A farm quadcopter's frame has a front and a rear beam, 442 mm apart between their shoulders. This member joins them on the right. Distances run from the front shoulder.

- Each beam enters it with a tongue 35.4 mm square and 72 mm long, glued, with M5 screws from both sides at 10, 30 and 62 mm from the shoulder, 7 mm below the axis. A cable channel 24 mm wide runs along the tongue's top, down to 1 mm above the axis.
- A load cell sits on top, on M5 bolts at 98 and 118 mm; a cross-beam on M5 bolts at 295 and 336 mm. All four pass right through, with nuts below.
- Arm harness and sensor leads run inside. A 2.5 mm lead enters from above at 140 mm, and a 12 mm socket with two M3 screws 26 mm apart sits below at 180 mm, both 9.5 mm outboard of the axis.
- Bending in the upright plane: up to 280 N m at 336 mm.
- Water gets in and must get out.
- 20,000 a year.

A straight member of constant section, full of cables, is a tube. I extrude 6061-T6, 40 mm square with 2 mm walls: the 36 mm bore leaves 0.3 mm of glue on each face of a tongue. The tongues' corners are sharp, though, and a bore with a 1 mm corner radius would clear them by only 0.01 mm, so that any scatter would jam them. So the bore's corners have a radius of 0.5 mm at most, which leaves 0.2 mm there. The rest is sawing and drilling.

The worst section is at the cross-beam's bolts, where the holes leave about 2,970 mm³: 280 N m gives 94 MPa against a yield of about 240.

A bolt pulled tight through a hollow tube would crush it. So the top holes are 8.2 mm wide and the bottom ones 5.5. An 8 mm sleeve drops through the top, stands on the bottom wall and takes the bolt's force; it is also smooth beside the cables. The end screws get plain 5.5 mm holes, because their threads are in the tongues. The socket's M3 threads are cut straight into the bottom wall. A 3 mm hole halfway along the underside drains the rail.

CAD program (CadQuery, mm):

```python
"""Right rail, along y, with its axis at x = z = 0; x points outboard and z up. The front shoulder is at y = -270. RAIL_X and ARM_Z are the axis's place in the craft."""

import cadquery as cq

CLEAR = {3: 3.4, 3.5: 3.9, 4: 4.5, 5: 5.5, 6: 6.6}  # ISO 273 medium
ARM_Z = 450
RAIL_X, RAIL, RAIL_WALL, RAIL_Y = 180, 40, 2, {"front": -270, "rear": 172}
FRAME_Y = (RAIL_Y["front"] + RAIL_Y["rear"]) / 2
OUTWARD = {"front": -1, "rear": 1}
STUB_SCREWS, STUB_SCREW_Z = (10, 30, 62), 443  # from both sides, under the cable channel
MIDDLE_BOLTS = (25, 66)
SPACER_D = 8
CELL_BOLTS = (-172, -152)
CELL_LEAD, PAYLOAD_LEAD = (189.5, -130), (189.5, -90)  # where leads enter the rails
SMALL_HOLE = 6
LARGE_HOLE = 12
PAYLOAD_SCREWS = [(0, -13), (0, 13)]
BRACE_DRAIN_D = 3


def in_rail(end, step):
    """The y of a place so far into the rails from this end."""
    return RAIL_Y[end] - OUTWARD[end] * step


def stub_screws(end):
    return [(in_rail(end, step), STUB_SCREW_Z - ARM_Z) for step in STUB_SCREWS]


def rail_threads():
    """M3 in the underside, for the payload socket; its screws end flush with the wall."""
    return [(PAYLOAD_LEAD[0] - RAIL_X + x, PAYLOAD_LEAD[1] + y) for x, y in PAYLOAD_SCREWS]


length = RAIL_Y["rear"] - RAIL_Y["front"]
inside = RAIL - 2 * RAIL_WALL
wall_cut = RAIL_WALL + 0.5
bolts = [(0, y) for y in MIDDLE_BOLTS + CELL_BOLTS]

bore = (
    cq.Workplane("XY", origin=(0, FRAME_Y, 0))
    .box(inside, length, inside)
    .edges("|Y")
    .fillet(0.5)  # radius at most 0.5: the tongues' corners are sharp
)
rail = (
    cq.Workplane("XY", origin=(0, FRAME_Y, 0))
    .box(RAIL, length, RAIL)
    .edges("|Y")
    .fillet(3)
    .cut(bore)
)

# Stub screws, through both side walls
rail = (
    rail.copyWorkplane(cq.Workplane("YZ", origin=(-RAIL / 2, 0, 0)))
    .pushPoints(stub_screws("front") + stub_screws("rear"))
    .circle(CLEAR[5] / 2)
    .cutBlind(RAIL + 0.5)
)

# Top wall. Only smooth sleeves stand among the cables inside.
rail = (
    rail.copyWorkplane(cq.Workplane("XY", origin=(0, 0, RAIL / 2)))
    .pushPoints(bolts)
    .circle((SPACER_D + 0.2) / 2)
    .cutBlind(-wall_cut)
    .pushPoints([(CELL_LEAD[0] - RAIL_X, CELL_LEAD[1])])
    .circle(SMALL_HOLE / 2)
    .cutBlind(-wall_cut)
)

# Bottom wall
rail = (
    rail.copyWorkplane(cq.Workplane("XY", origin=(0, 0, -RAIL / 2)))
    .pushPoints(bolts)
    .circle(CLEAR[5] / 2)
    .cutBlind(wall_cut)
    .pushPoints([(PAYLOAD_LEAD[0] - RAIL_X, PAYLOAD_LEAD[1])])
    .circle(LARGE_HOLE / 2)
    .cutBlind(wall_cut)
    .pushPoints([(0, FRAME_Y)])
    .circle(BRACE_DRAIN_D / 2)
    .cutBlind(wall_cut)
    .pushPoints(rail_threads())
    .circle(3 / 2)
    .cutBlind(wall_cut)
)

result = rail
```
